Two of these, one turned round to face the other, cradle a patient's wrist above a slotted base; 80 are needed a year, for dry rooms. From the base's centreline and the top of its rails, the padded wrist is a cylinder of 67 mm diameter along the base, 102 mm up, and each rail is 20 mm wide, centred 110 mm out, with a guide key 10 mm wide and 2.5 mm high lying on it and an M5 nut from 0.6 to 5.3 mm below its top, in a slot 6.1 mm deep. The piece is clamped there with an M5 x 16 screw and a 15 x 1.2 mm washer, anchors the sewn eye of a 25 mm strap on a 3 mm steel pin, and must survive 150 N if a patient leans on it alone.

The load hangs inside the rail, so the foot is a cantilever. With 150 N on the inner edge, 86 mm from the rail, it sees 12.9 N m. At 38 mm wide and 24 mm high that makes about 4 MPa. I print it in PETG on its sole, so this stress runs along the layers.

The upright is cut to a 33.5 mm radius for the wrist. The screw sits in an 18 mm well whose floor lies 9.4 mm above the rail; the M5 x 16 then reaches 5.4 mm into the rail, through the whole nut but short of the slot's floor. A groove in the sole takes the key, and two 0.4 mm steps let the printer bridge from it to the screw hole.

The strap's eye lies in a pocket 25.4 mm wide in the outer flank. Its pin hole is drilled to 3.1 mm, so the pin can be bonded without straining the print.

The model, in CadQuery:

```python
"""Wrist support."""

import cadquery as cq

RAIL_W = 20
RAIL_H = 40
CLEAR = {2: 2.2, 3: 3.4, 4: 4.5, 5: 5.5}
BASE_W = 240
FOOT_H = 8
RAIL_Y = (BASE_W - RAIL_W) / 2
TOP = FOOT_H + RAIL_H
SUPPORT_L, SUPPORT_FOOT, SUPPORT_END, SUPPORT_GAP = 38, 24, 117, 28
BOSS_D, WELL_D = 25, 18
WELL_FLOOR = 9.4
KEY_W = 10
KEY_T = 2.5
KEY_PLAY = 0.2
BRIDGE_STEP = 0.4
PAD_T = 1.5
LINER_T = 1
CUFF_T = 4
WEB_W = 25
STRAP_PIN_HOLE = 3.1
STRAP_PIN_Z = 84
STRAP_PIN_INSET = 6
POCKET_W = WEB_W + 0.4
POCKET_R = 4.2
POCKET_RISE = 14
WRIST = dict(x=56, z=150, arm=27, half=52, horn=136, cuff_x=43, cuff_w=54)
UP = (True, True, False)


def cuff_radius(size):
    return size["arm"] + LINER_T + CUFF_T


size = WRIST

inner, half, horn = SUPPORT_GAP / 2, size["half"], size["horn"] - TOP
part = (
    cq.Workplane("YZ")
    .polyline([(inner, 0), (SUPPORT_END, 0), (SUPPORT_END, SUPPORT_FOOT), (half, SUPPORT_FOOT), (half, horn), (inner, horn)])
    .close()
    .extrude(SUPPORT_L / 2, both=True)
)
part = part.edges("|X").filter(lambda e: abs(e.Center().y - half) < 0.01).fillet(6)
part = part.edges("|X").filter(lambda e: abs(e.Center().y - SUPPORT_END) < 0.01 and e.Center().z > 1).fillet(5)
part = part.faces("|X").edges().filter(lambda e: e.Center().z > 1 and e.Center().y > inner + 1).fillet(3.5)

boss = (
    cq.Workplane("XY", origin=(0, RAIL_Y, 0))
    .circle(BOSS_D / 2)
    .extrude(SUPPORT_FOOT)
    .faces(">Z")
    .edges()
    .fillet(1.5)
)
part = part.union(boss)

part = part.cut(
    cq.Workplane("YZ", origin=(0, 0, size["z"] - TOP)).circle(cuff_radius(size) + PAD_T).extrude(SUPPORT_L, both=True)
)
part = (
    part.copyWorkplane(cq.Workplane("XY", origin=(0, 0, SUPPORT_FOOT)))
    .pushPoints([(0, RAIL_Y)])
    .cboreHole(CLEAR[5], WELL_D, SUPPORT_FOOT - WELL_FLOOR, SUPPORT_FOOT)
)

key = cq.Workplane("XY", origin=(0, RAIL_Y, 0))
part = part.cut(key.box(SUPPORT_L, KEY_W + KEY_PLAY, KEY_T, centered=UP))
for steps, width in enumerate((KEY_W + KEY_PLAY, CLEAR[5]), 1):  # two steps, by which the printer bridges to the screw's hole
    step = cq.Workplane("XY", origin=(0, RAIL_Y, 0)).box(CLEAR[5], width, KEY_T + steps * BRIDGE_STEP, centered=UP)
    part = part.cut(step)

y, z = half - STRAP_PIN_INSET, STRAP_PIN_Z - TOP
pocket = (  # the pocket for a strap's eye
    cq.Workplane("YZ")
    .polyline([(y - POCKET_R, z - POCKET_R), (half, z - POCKET_R), (half, z + POCKET_RISE), (y - POCKET_R, z + 1)])
    .close()
    .extrude(POCKET_W / 2, both=True)
)
part = part.cut(pocket)
part = part.cut(cq.Workplane("YZ", origin=(0, y, z)).circle(STRAP_PIN_HOLE / 2).extrude(SUPPORT_L, both=True))

result = part
```
